Users pour agarose at 60 °C into this tray, let it set, and lower it into a tank of buffer. There, current runs through the gel along x, and blue light shines up through it.

Millimetres from the middle of the tank's platform:
- Gel: 120 x 120, up to 70 ml. A casting stand closes the ends across x.
- Combs: 25 teeth; their ends sit in slots 3 wide, 11.5 above the gel's underside. We want at least 80 samples, each with 25 of run toward +x.
- Tank: stops in the corners, 120.8 apart along x; walls 126.5 apart along y, leaning out by 1 degree. The rim is at z 32.5.
- Lid: underside z 42.5.

Gloved fingers lift it with the gel, 1.4 N in all, and should stay out of the buffer. It must not seat crosswise. Cleaning is with water and dilute bleach. Plan for 3,000 a year.

Light has to pass through the floor, and the agarose arrives at 60 °C, so the tray is clear polycarbonate from a polished mould, 2.5 mm thick.

It has a floor and two side walls; the ends stay open for the current. The floor is 120 mm along x, which fits between the stops. Across, it measures 125.4 mm, too long for the stops, so it can't seat crosswise. Chamfers of 1.2 mm lead it between the tank's walls.

Four comb rows, 28 mm apart, give 100 samples. The first lies 8 mm from the end, and every row has at least 25 mm of run, even beyond a well 3 mm thick. The slots open upward, so the mould needs no side cores.

The walls are 22 mm high. An ear on each, 42 mm wide at its foot, rises to 41 mm: 8.5 mm above the rim for dry fingers, and 1.5 mm below the lid. One comb slot runs up through the ears.

CAD program (build123d, mm):

```python
"""Gel tray."""

import math
from build123d import *

WALL, DRAFT, FINE_DRAFT = 2.5, 1, 0.5
GEL, TRAY_PLAY, TRAY_H, TRAY_LEAD, EAR_W, EAR_H = 120, 0.2, 22, 1.2, 42, 41  # the ears stand 8.5 over the rim
COMB_SLOTS, COMB_SLOT = (-52, -24, 4, 32), (3, 8)  # four rows of 25 wells; combs and caster are loose accessories


def lean(height, draft=DRAFT):
    return abs(height) * math.tan(math.radians(draft))


def span(half, about=0):
    return about - half, about + half


def inset(pair, by):
    return pair[0] + by, pair[1] - by


def outline(xs, ys, r=0):
    """A rectangle with one corner radius, or with (front, rear) radii."""
    with BuildSketch() as sketch:
        with Locations((sum(xs) / 2, sum(ys) / 2)):
            Rectangle(abs(xs[1] - xs[0]), ys[1] - ys[0])
        for end, radius in zip((0, -1), r if isinstance(r, tuple) else (r, r)):
            if radius:
                fillet(sketch.vertices().group_by(Axis.Y)[end], radius)
    return sketch.sketch


def block(xs, ys, zs, r=0, draft=DRAFT, edge=0):
    """An outline at zs[0], extruded to zs[1]: it narrows by the draft (widens, if negative), and its far edge is rounded."""
    if draft < 0:
        out = lean(zs[1] - zs[0], -draft)
        return block(inset(xs, -out), inset(ys, -out), zs[::-1], r and r + out, -draft)
    with BuildPart() as prism:
        extrude(outline(xs, ys, r), amount=abs(zs[1] - zs[0]), taper=draft)
        if edge:
            fillet(prism.edges().group_by(Axis.Z)[-1], edge)
        if zs[1] < zs[0]:
            mirror(about=Plane.XY, mode=Mode.REPLACE)
    return Pos(0, 0, zs[0]) * prism.part


def both(shape):
    return [shape, shape.mirror(Plane.YZ)]


def tray_form():
    with BuildPart() as form:
        add(block(span(GEL / 2), span(GEL / 2 + TRAY_PLAY + WALL), (0, EAR_H), draft=-FINE_DRAFT))
        chamfer(form.edges().group_by(Axis.Z)[0].filter_by(Axis.X), TRAY_LEAD)
    return form.part


def tray_room():
    return block(span(GEL), span(GEL / 2 + TRAY_PLAY), (WALL, EAR_H), draft=-FINE_DRAFT)


across = span(GEL)
with BuildPart() as tray:
    add(tray_form())
    add(tray_room(), mode=Mode.SUBTRACT)
    add(both(block((EAR_W / 2, GEL), across, (TRAY_H, EAR_H), draft=-10)), mode=Mode.SUBTRACT)
    for x in COMB_SLOTS:
        add(block(span(COMB_SLOT[0] / 2, x), across, (TRAY_H - COMB_SLOT[1], EAR_H), draft=-DRAFT), mode=Mode.SUBTRACT)

result = tray.part
```
